- This is the lower half of the link that swings a robot's right arm and houses the arm's pitch servo.
- Datum: the vertical swing axis at the seam between the halves. "Out" is toward the arm (-x), y rearward, z up.
- Swing horn, below: hexagon, 10.4 mm across flats, corners on x, face at z -21.5; two M2 threads 7 mm apart on x. Its servo's case begins at z -24.5.
- Pitch servo: case from 12.5 in to 11.5 out, y -11 to 19, down to z -10. Its axis is at y 9, z 0. A 12 mm idler turns on it behind the case, as far as 15.5 in.
- On that axis: a bearing 21 x 4 mm, 20 to 24 out, and a coiled flat cable 3.3 mm wide in a 21 mm space just inboard. The arm's stem turns in the bearing and carries a stop ring, 12.1 to 15.2 out: its flange beside the coil is 20.2 mm across, and its lug, up to 14.4 out, sweeps a radius of 11 mm.
- Upper half: 2.2 mm screws come down at 15.5 out, y -6.2 and at 3 out, y 25.2.
- A cable with its plug on, 6 x 3.6 mm, rises from the body near 9.5 in, y 11.
- Loads: 0.9 N m about the swing axis and about the pitch servo's axis, and a visitor's pull on the arm.
- Yearly need: 10,000.

Everything the link holds is laid in from above, so this half is an open tray, moulded in ABS with a 1.5 mm skin.

The swing torque comes in by the horn's hexagon. A 15 mm hub gives its socket 2.4 mm of depth all round and ends at z -23.9, 0.6 mm above the servo's case. Its floor is 2 mm thick and takes two M2 screws from inside.

The pitch servo lies in a fitted pocket. Ribs at its back and face stop it from sliding along the axis, so a pull on the arm goes into the link. The bearing sits in a 4.1 mm groove with a 1 mm shoulder on each side, which traps it without a clip. Four thin ribs, cut to 21 mm, cage the cable's coil without a thick wall that would sink. The same 1 mm ribs run on to the end wall and carry the bearing between its two shoulders, where the seat is cored down to the skin. A solid seat would be 3 to 6 mm thick where the skin is 1.5 mm, and would sink on the outside.

A rounded opening of 7.5 x 11 mm lets the plug through. One screw has a boss inside; the other has a lug behind the skin, where the servo leaves no room within.

The model, in build123d:

```python
"""Right link bottom: drawn as the left one, with +x outward, and mirrored at the end, so that out is -x."""

import math
from functools import cache
from build123d import *

DRAFT, LEAST_DRAFT, LEAN = 0.7, 0.55, 1.5  # on ribs and bosses; in bores and on tall ribs; on skins at their seam
ARM_WALL = 1.5
PLATE = 2
RIB = 1.2
FIT = 0.1
GAP = 0.6
TIGHT = 0.04
LEAD_IN = 0.4  # at the mouths of sockets and seats
SMALL = dict(d=2.2, length=6.5, pilot=1.7, clear=2.6, boss=4.4, well=4.7)
M2_CLEAR = 2.3
SERVO_HEAD, SERVO_TAIL, SERVO_W, SERVO_D, SERVO_R = 10, 20, 20, 24, 3
HORN_D, HORN_FLATS, HORN_FACE, HORN_PITCH, HORN_GRIP = 12, 10.4, 15, 7, 2.4  # the horn is a hexagon, the idler round
PITCH_RANGE = (-70, 200)
OVERRUN = 4
LINK_L, PITCH_OFFSET = 55, 9  # the ball's centre from the swing axis, outward and rearward
LINK = [(-19, -2, 9, -6, 5, 0.6, 0.7), (-17, -8.5, 18, -13, 12, 0.66, 0.78), (-12, -14.7, 21.5, -19.5, 18, 0.68, 0.8), (-6, -18, 22, -23, 19, 0.64, 0.78),
        (0, -19, 22, -24.3, 19, 0.62, 0.76), (10, -17.5, 22, -21, 18, 0.64, 0.76),
        (19, -12.5, 22, -15.5, 16, 0.66, 0.7), (27, -3.5, 21.6, -12.6, 13, 0.62, 0.62)]
LINK_TOP, LINK_END = 11.6, 25.5
LINK_SEAT = -21.5  # the swing horn's face
LINK_FOOT = LINK_SEAT - HORN_GRIP
PIVOT_D = 8
PIVOT_H = 3.4
LINK_SCREW, LINK_LUG, LINK_CABLE, LINK_CABLE_HOLE = (15.5, -6.2), (3, 25.2), (-9.5, 11), (7.5, 11)
PITCH_SERVO_X = -0.5
STEM_BEARING_D = 21
STEM_BEARING_W = 4
STEM_BEARING_X = 20
STOP_D = 17.5
STOP_W = 2.3
STOP_LUG_ANGLE = 30
STOP_FLANGE = 0.8
CAGE_D = 21
CAGE_RIBS = {1: (-7.5, 7.5), -1: (-7.5, -2.5, 2.5, 7.5)}
HUB_D = 15.2
CUT = Mode.SUBTRACT


def tan(degrees):
    return math.tan(math.radians(degrees))


def ring(row, mid=None, side=0, lean=0):
    """A rounded outline of four curves; row: s, u0, u1, v0, v1, fullness toward u0 and u1 (0.55 is an ellipse), slant. With side, the half beyond v = mid."""
    s, u0, u1, v0, v1, k0, k1, slant = row
    u, v, edges = (u0 + u1) / 2, (v0 + v1) / 2 if mid is None else mid, []
    at = lambda a, b: (a, b, s + slant * b)
    for n, (a, b, k) in enumerate([(u1, v1, k1), (u0, v1, k0), (u0, v0, k0), (u1, v0, k1)]):
        poles = [at(a, v), at(a - math.copysign(lean * k * (b - v), a - u), v + k * (b - v)), at(u + k * (a - u), b), at(u, b)]
        if side * (b - v) >= 0:
            edges.append(Edge.make_bezier(*(poles[::-1] if n % 2 else poles)))
    return Wire(edges + [Edge.make_line(edges[-1] @ 1, edges[0] @ 0)] if side else edges)


def sections(rows, inset, count):
    """Evenly spaced rows on smooth curves through the given ones, moved inward by inset, each with the slope of its skin."""
    rows = [(*r[:6], r[6] if len(r) > 6 else r[5], r[7] if len(r) > 7 else 0) for r in rows]
    steps = [math.hypot(b[0] - a[0], max(abs(q - p) for p, q in zip(a[1:5], b[1:5]))) for a, b in zip(rows, rows[1:])]
    rates = [[(q - p) / h for p, q in zip(a, b)] for a, b, h in zip(rows, rows[1:], steps)]
    slopes = [rates[0], *([2 * p * q / (p + q) if p * q > 0 else 0 for p, q in zip(a, b)] for a, b in zip(rates, rates[1:])), rates[-1]]
    even, out = [], []
    for i in range(count):
        run, k = i * sum(steps) / (count - 1), 0
        while k < len(steps) - 1 and run > steps[k]:
            run, k = run - steps[k], k + 1
        t, h = run / steps[k], steps[k]
        even.append([(1 + 2 * t) * (1 - t) ** 2 * a + t * (1 - t) ** 2 * h * p + t * t * (3 - 2 * t) * b + t * t * (t - 1) * h * q
                     for a, b, p, q in zip(rows[k], rows[k + 1], slopes[k], slopes[k + 1])])
    for i, r in enumerate(even):
        a, b, ways = even[max(i - 1, 0)], even[min(i + 1, count - 1)], (-1, 1, -1, 1)
        angles = [math.atan2(way * (b[j] - a[j]), b[0] - a[0]) for j, way in enumerate(ways, 1)]
        mean = sum(angles) / 4
        moves = [inset * min((1 - math.sin(mean) * math.sin(angle)) / math.cos(angle), 1.5) for angle in angles]
        out.append(([r[0] + inset * math.sin(mean), *(e - way * m for e, way, m in zip(r[1:5], ways, moves)), *r[5:]], mean))
    return out


def hull(rows, inset=0, side=0, mid=None, at=Plane.XY, count=10, past=(0, 0)):
    """A smooth solid through rows. side: the half beyond mid, drafted from there; inset: the room inside, which reaches past the seam and past open ends."""
    laid = sections(rows, inset, count)
    laid[0][0][0] -= past[0] * bool(inset)
    laid[-1][0][0] += past[1] * bool(inset)
    seam = mid - 0.3 * side * bool(inset) if side else mid
    return Solid.make_loft([at * ring(row, seam, side, abs(side) * tan(LEAN) / max(math.cos(slope), 0.25)) for row, slope in laid])


def peg(a, b, d, draft=DRAFT):
    """A round pin from a, where it is d across, to b; it grows by the draft on its way."""
    way = Vector(b) - Vector(a)
    plane = Plane(origin=a, z_dir=way)
    return Solid.make_cone(d / 2, d / 2 + way.length * tan(draft), way.length, plane) if draft else Solid.make_cylinder(d / 2, way.length, plane)


def hole(a, b, d):
    return peg(a, b, d, 0)


def led_in(pin, tip, size):
    return pin.chamfer(size, None, [min(pin.edges().filter_by(GeomType.CIRCLE), key=lambda edge: (edge.arc_center - Vector(tip)).length)])


def rib(xs, ys, zs, way="+Z", r=0, draft=DRAFT):
    """A block within three ranges that grows by the draft along way; r rounds the edges that run that way."""
    spans, n = [sorted(xs), sorted(ys), sorted(zs)], "XYZ".index(way[1])
    ends, wires = spans[n] if way[0] == "+" else spans[n][::-1], []
    for end, grow in zip(ends, (0, abs(ends[1] - ends[0]) * tan(draft))):
        (u0, u1), (v0, v1) = spans[(n + 1) % 3], spans[(n + 2) % 3]
        corners = [(end, u0 - grow, v0 - grow), (end, u1 + grow, v0 - grow), (end, u1 + grow, v1 + grow), (end, u0 - grow, v1 + grow)]
        face = Face(Wire.make_polygon([c[-n:] + c[:-n] for c in corners]))
        wires.append((face.fillet_2d(r + grow, face.vertices()) if r else face).outer_wire())
    return Solid.make_loft(wires, ruled=True)


def span(size, middle=0):
    return middle - size / 2, middle + size / 2


def toward(a, b, length):
    return Vector(a) + (Vector(b) - Vector(a)).normalized() * length


def pilot(a, b, screw):
    """A cored hole for a screw, which narrows from its mouth at a."""
    return peg(a, b, screw["pilot"] + 0.05, -LEAST_DRAFT)


def boss(a, b, screw):
    """A screw boss with its mouth at a, cored as deep as a pin bears."""
    return peg(a, b, screw["boss"], LEAST_DRAFT).cut(pilot(a, toward(a, b, 8 * screw["pilot"]), screw))


def well(a, b, screw, wall):
    """The wall of a screw well whose floor seats at a."""
    return peg(a, b, screw["well"] + 2 * wall)


def well_bore(a, b, screw, floor):
    return peg(toward(a, b, floor), b, screw["well"]).fuse(hole(toward(a, b, -1), toward(a, b, floor + 1), screw["clear"]))


def horn_socket(plane, deep, play=FIT):
    """The room for a servo horn, from its face at the plane's origin to a lead-in at its mouth; two corners lie on the plane's x."""
    levels = (0, 0), (deep - LEAD_IN, 0), (deep + LEAD_IN, 3 * LEAD_IN)
    hexagons = [Wire.make_polygon([Vector((HORN_FLATS + play + more) / math.sqrt(3), 0, z).rotate(Axis.Z, angle) for angle in range(0, 360, 60)])
                for z, more in levels]
    return plane * Solid.make_loft(hexagons, ruled=True)


def servo_room(plane):
    """The pocket for a servo's case, drafted from its middle toward both flanks."""
    length, flank = (-SERVO_TAIL - FIT / 2, SERVO_HEAD + FIT / 2), SERVO_W / 2 + FIT
    case = rib((length[0] - 0.2, length[1] + 0.2), span(2 * flank), span(SERVO_D + 1), r=SERVO_R + 0.1, draft=0)
    halves = [rib(length, (0, s * (flank + 1)), span(SERVO_D + FIT), sign(-s) + "Y", draft=LEAST_DRAFT) for s in (1, -1)]
    return plane * (case & halves[0].fuse(halves[1]).clean())


def sign(side):
    return "+" if side > 0 else "-"


PITCH_SERVO = Plane(origin=(PITCH_SERVO_X, PITCH_OFFSET, 0), x_dir=(0, 1, 0), z_dir=(1, 0, 0))
STEM_END = PITCH_SERVO_X + HORN_FACE - LINK_L
STOP_X = STEM_END - HORN_GRIP  # the stem's tip, and the stop ring's inner face
FLANGE_X = STOP_X + STOP_W
COIL_X = FLANGE_X + STOP_FLANGE + LINK_L, STEM_BEARING_X - FIT / 2 - RIB  # the room for the flex, in the link


@cache
def link_skin(side, inset=0):
    ends = rib((LINK[0][0] + 0.05 + 1.05 * inset, LINK_END - inset), (-40, 40),
               (-side, LINK_TOP - inset if side > 0 else LINK_FOOT), sign(side) + "Z", draft=-DRAFT)
    return hull(LINK, inset, side, 0, Plane.YZ, 12) & ends


def pitch_stop():
    """The block under the link's roof that the stop ring's lug meets at both ends of the pitch."""
    free = PITCH_RANGE[1] - PITCH_RANGE[0] + 2 * OVERRUN + STOP_LUG_ANGLE
    stop = sector(span(360 - free), STOP_X + LINK_L - 0.2, FLANGE_X + LINK_L - 0.3).cut(hole((0, 0, 0), (LINK_END, 0, 0), STOP_D + GAP))
    return Pos(0, PITCH_OFFSET, 0) * stop


def link_half(side):
    """The top or the bottom of the shoulder link: it cradles the pitch servo and the stem's bearing, and cages the bus's coil."""
    way, far, (lug_x, lug_y) = sign(side) + "Z", 26 * side, LINK_LUG
    front, rear, seat = PITCH_OFFSET - SERVO_TAIL, PITCH_OFFSET + SERVO_HEAD, span(STEM_BEARING_W + FIT, STEM_BEARING_X + STEM_BEARING_W / 2)
    ribs = [rib(span(RIB, x), ys, (side / 2, far), way) for x in (-4, 7) for ys in ((-22, front + 5), (rear - 4, 24))]
    ribs.append(rib((-20, PITCH_SERVO_X - SERVO_D / 2 + 2), span(RIB, -3), (side / 2, far), way))
    # From the screw's boss to the servo's face: it holds the servo, and with it the arm, against a pull
    ribs.append(rib((PITCH_SERVO_X + SERVO_D / 2, LINK_SCREW[0] - SMALL["pilot"]), span(RIB, LINK_SCREW[1]), (side / 2, far), way))
    # The bearing's inner shoulder; the end wall is the outer one
    ribs.append(rib((seat[0] - RIB, STEM_BEARING_X), (PITCH_OFFSET - STEM_BEARING_D / 2 - RIB, 25), (0, far), way))
    # They cage the coil, and run on to the end wall to carry the bearing: a solid seat would sink
    ribs += [rib((COIL_X[0] + 0.3, LINK_END), span(RIB - 0.2, PITCH_OFFSET + y), (side, far), way) for y in CAGE_RIBS[side]]
    if side > 0:
        ribs += [well((*LINK_SCREW, 0), (*LINK_SCREW, far), SMALL, RIB), pitch_stop()]
    else:
        ribs += [boss((*LINK_SCREW, 0), (*LINK_SCREW, far), SMALL), peg((0, 0, LINK_SEAT + PLATE), (0, 0, far), HUB_D)]
    with BuildPart() as link:
        add(link_skin(side))
        if side < 0:
            add(peg((0, 0, LINK_FOOT), (0, 0, LINK_SEAT + 1), HUB_D))  # gives the socket its full depth all round
        add(rib(span(SMALL["boss"], lug_x), (rear + 1, lug_y + 2.4), (0, ARM_WALL if side > 0 else -SMALL["length"]), way, 2, -DRAFT))
        add(link_skin(side, ARM_WALL).cut(*ribs), mode=CUT)
        add(servo_room(PITCH_SERVO), mode=CUT)
        add(hole((PITCH_SERVO_X - HORN_FACE - 0.4, PITCH_OFFSET, 0), (0, PITCH_OFFSET, 0), HORN_D + 1), mode=CUT)  # clears the idler
        add(hole((seat[0], PITCH_OFFSET, 0), (seat[1], PITCH_OFFSET, 0), STEM_BEARING_D + TIGHT), mode=CUT)
        add(hole((seat[0] - 2, PITCH_OFFSET, 0), (LINK_END + 1, PITCH_OFFSET, 0), STEM_BEARING_D - 2), mode=CUT)
        add(hole((FLANGE_X + LINK_L - 0.3, PITCH_OFFSET, 0), (COIL_X[1], PITCH_OFFSET, 0), CAGE_D), mode=CUT)
        if side > 0:
            tip = (0, 0, LINK_TOP + PIVOT_H)
            add(led_in(peg(tip, (0, 0, LINK_TOP - 1), PIVOT_D - 0.2, LEAST_DRAFT), tip, 2 * LEAD_IN))
            add(peg((0, 0, LINK_TOP + PIVOT_H - RIB), (0, 0, LINK_TOP - 2), PIVOT_D - 3.4), mode=CUT)
            add([well_bore((*LINK_SCREW, 0), (*LINK_SCREW, far), SMALL, ARM_WALL), hole((lug_x, lug_y, -1), (lug_x, lug_y, 3), SMALL["clear"])], mode=CUT)
        else:
            add(horn_socket(Plane(origin=(0, 0, LINK_SEAT), x_dir=(1, 0, 0), z_dir=(0, 0, -1)), HORN_GRIP), mode=CUT)
            add([hole((x, 0, LINK_SEAT - 1), (x, 0, LINK_SEAT + PLATE + 1), M2_CLEAR) for x in span(HORN_PITCH)], mode=CUT)
            add(pilot((lug_x, lug_y, 0), (lug_x, lug_y, -9), SMALL), mode=CUT)
            add(rib(*(span(size, at) for size, at in zip(LINK_CABLE_HOLE, LINK_CABLE)), (-10.5, far), way, 2), mode=CUT)  # passes the bus's plug
    return link.part


@cache
def make_left_link_bottom():
    return link_half(-1)


def sector(angles, x0, x1, inset=0, draft=0):
    """The wedge between two angles round the x axis, from x0 to x1; it grows by the draft on its way."""
    first, last = angles
    spot = lambda angle, r: Vector(0, -r * math.sin(math.radians(angle)), r * math.cos(math.radians(angle)))
    wires = []
    for x, shift in ((x0, inset), (x1, inset - abs(x1 - x0) * tan(draft))):
        apex = Vector(x, 0, 0) + spot((first + last) / 2, shift / math.sin(math.radians(last - first) / 2))
        wires.append(Wire.make_polygon([apex, *(apex + spot(first + (last - first) * k / 3, 110) for k in range(4))]))
    return Solid.make_loft(wires, ruled=True)


part = make_left_link_bottom()

with BuildPart() as twin:
    add(part)
    mirror(about=Plane.YZ, mode=Mode.REPLACE)

result = twin.part
```
